- Clamps one end of a joint pin into a half-round seat in an aluminium plate.
- Datum: joint centre, on the pin's axis, which lies level with the plate's face.
- The pin is hardened, 4 mm in diameter, and ends 15 mm from the centre.
- A joint block turns on the pin; its end face is 8.5 mm from the centre, and the cap may guide it.
- Two M2.5 screws come through the plate from its far side, 12 mm from the centre and 5 mm to either side of the pin. They stand 3.8 mm out of the plate. No tool can reach the cap's own side.
- A leaning fork sweeps as low as 6 mm above the plate.
- Pull on this end of the pin: up to 125 N, with no slip or play.
- Indoors, bare metal. 2,700 a year.

Since no key reaches this side, the cap itself is the nut: it has two M2.5 threads, and the screws draw it down from behind the plate. They find about 3.5 mm of thread.

The cap stands 0.3 mm off the plate, so all the clamping force goes through the pin. At 0.4 N·m each screw pulls about 800 N, and the pair 1,600 N against a load of 125 N. That bends the cap over the pin. With 2.5 mm of metal there and a length of 6.8 mm, the stress is 1,600 × 10 / 4 / 7.1 = about 560 MPa. I therefore take 420 stainless and temper it; a soft stainless would yield. It needs no plating.

The cap is milled, 16 mm wide, and rises 4.5 mm above the pin's axis, under the fork. Its top is an 8 mm ridge with flanks at 30°, and the outer corners are chamfered.

The part in CadQuery (millimetres):

```python
"""Tapped cap."""

from math import radians, tan
import cadquery as cq

PIN_D = 4
CAP_GAP, CAP_H, CAP_W, CAP_T, CAP_CORNER = 0.3, 4.5, 16, 6.8, 1.2
CAP_RIDGE = 4
CAP_SLOPE = 30
CAP_AT = 12
CAP_SCREW = 5
STRUT_D = 36


def cap_roof():
    """A cap seen along its pin: a ridge, two slopes and the pin's seat."""
    eaves = CAP_H - (CAP_W / 2 + 1 - CAP_RIDGE) * tan(radians(CAP_SLOPE))
    pin = cq.Workplane("YZ").circle(PIN_D / 2).extrude(STRUT_D)
    return (
        cq.Workplane("YZ")
        .polyline([
            (-CAP_W / 2 - 1, CAP_GAP),
            (CAP_W / 2 + 1, CAP_GAP),
            (CAP_W / 2 + 1, eaves),
            (CAP_RIDGE, CAP_H),
            (-CAP_RIDGE, CAP_H),
            (-CAP_W / 2 - 1, eaves),
        ])
        .close()
        .extrude(STRUT_D)
        .cut(pin)
    )


hole = 2.5

result = (
    cq.Workplane("XY")
    .center(CAP_AT, 0)
    .rect(CAP_T, CAP_W)
    .extrude(CAP_H)
    .edges("|Z and >X")
    .chamfer(CAP_CORNER)
    .intersect(cap_roof())
    .faces(">Z")
    .workplane(origin=(CAP_AT, 0, CAP_H))
    .pushPoints([(0, -CAP_SCREW), (0, CAP_SCREW)])
    .hole(hole)
)
```
